- Joins a robot's wrist fork to the output of its roll reducer. One per robot, 100 a year.
- Datum: the reducer's output face, z = 0, z toward the fork.
- Reducer output: 114 mm outside diameter, eight M10 threads on a 60 mm circle.
- Behind the flange, the reducer's fixed case and the heads of the fixed ring's screws reach z = -5.
- Fork, soft cast aluminium: rear face at z = 15, pilot bore 100 mm and 3.5 mm deep, twelve M8 threads on 136 mm, central opening 80 mm.
- A 20 mm shaft passes through the middle in a 42 × 12 mm ball bearing. A 30 × 5 mm lip seal on the reducer side keeps the fork's grease in.
- A fixed ring of 159 mm bore surrounds the joint.
- A 6 mm gauge pin enters radially at z = 6.
- Loads: 675 N·m of torque at peak and 1,200 N·m of tilting.

The two bolt circles don't overlap: the reducer's screws lie inside the fork's 80 mm opening, the fork's well outside it. A disc has to bridge them, and only 3.5 mm of wall remains between the bearing seat and the M10 holes. That calls for steel, so C45, turned in two chuckings.

Tilting loads the worst M10 with 4 × 1,200 / (8 × 0.06) = 10 kN, well within a high-strength screw's preload.

The disc is 156 mm across, 1.5 mm clear of the ring all round. A 3 mm deep recess centres it on the reducer's output, and a 3 mm pilot centres the fork. The M8 heads sink into 8.5 mm counterbores, so they stay below the rim's face. These screws go in from the reducer side before the flange is mounted; the M10 screws follow through the fork. Seal and bearing share one stepped bore. The finish is blackened.

The model, in CadQuery:

```python
"""Roll flange."""

import cadquery as cq

OUT_D, OUT_PCD, OUT_COUNT = 114, 60, 8  # the roll reducer's output
SEAT_PLAY = 0.04
BOND_GAP = 0.03
LEAD_IN = 0.5
GAUGE_D, GAUGE_DEPTH = 6, 8
ROLL_FLANGE_D, ROLL_FLANGE_T, FORK_PILOT, FORK_PCD = 156, 18, 100, 136  # steel flange between the roll reducer and the fork
FORK_COUNT = 12
CLEAR = {8: 9, 10: 11}
ROLL_SEAL, ROLL_HEADS, ROLL_GAUGE = (20, 30, 5), 5.5, 6  # the seal's bore, outside and width; then the seat of the M8 heads and the gauge hole, from the reducer's face

rim_r = ROLL_FLANGE_D / 2
pilot_r = (FORK_PILOT - SEAT_PLAY) / 2
seat_r = (OUT_D + SEAT_PLAY) / 2
seal_r = ROLL_SEAL[1] / 2
bond_r = (42 + BOND_GAP) / 2

# (radius, height) profile about Z, then a chamfer on each outside corner
flange = (
    cq.Workplane("XZ")
    .polyline([
        (rim_r, -3),
        (rim_r, ROLL_FLANGE_T - 3),
        (pilot_r, ROLL_FLANGE_T - 3),
        (pilot_r, ROLL_FLANGE_T),
        (bond_r, ROLL_FLANGE_T),
        (bond_r, ROLL_FLANGE_T - 12),
        (seal_r, ROLL_FLANGE_T - 12),
        (seal_r, 0),
        (seat_r, 0),
        (seat_r, -3),
    ])
    .close()
    .revolve(360, (0, 0, 0), (0, 1, 0))
)
flange = flange.edges(cq.selectors.RadiusNthSelector(-1)).chamfer(LEAD_IN)
flange = flange.edges(cq.selectors.RadiusNthSelector(0)).chamfer(LEAD_IN)
flange = flange.faces(">Z").edges().chamfer(LEAD_IN)
flange = flange.faces("<Z").edges(cq.selectors.RadiusNthSelector(0)).chamfer(LEAD_IN)

# fork bolts, with seats for their heads
flange = (
    flange.faces("<Z").workplane(origin=(0, 0, -3))
    .polarArray(FORK_PCD / 2, 15, 360, FORK_COUNT)
    .cboreHole(CLEAR[8], 14, ROLL_HEADS + 3)
)

# output bolts of the reducer
flange = (
    flange.faces("<Z").workplane(origin=(0, 0, -3))
    .polarArray(OUT_PCD / 2, 180 / OUT_COUNT, 360, OUT_COUNT)
    .hole(CLEAR[10])
)

# reamed, blind gauge hole in the rim
core_d = GAUGE_D - 0.2
gauge = (
    cq.Workplane("XY", origin=(0, -rim_r, ROLL_GAUGE))
    .polyline([
        (0, -1),
        (GAUGE_D / 2, -1),
        (GAUGE_D / 2, GAUGE_DEPTH),
        (core_d / 2, GAUGE_DEPTH),
        (core_d / 2, GAUGE_DEPTH + 0.5),
        (0, GAUGE_DEPTH + 0.5 + 0.3 * core_d),
    ])
    .close()
    .revolve(360, (0, 0, 0), (0, 1, 0))
)

result = flange.cut(gauge)
```
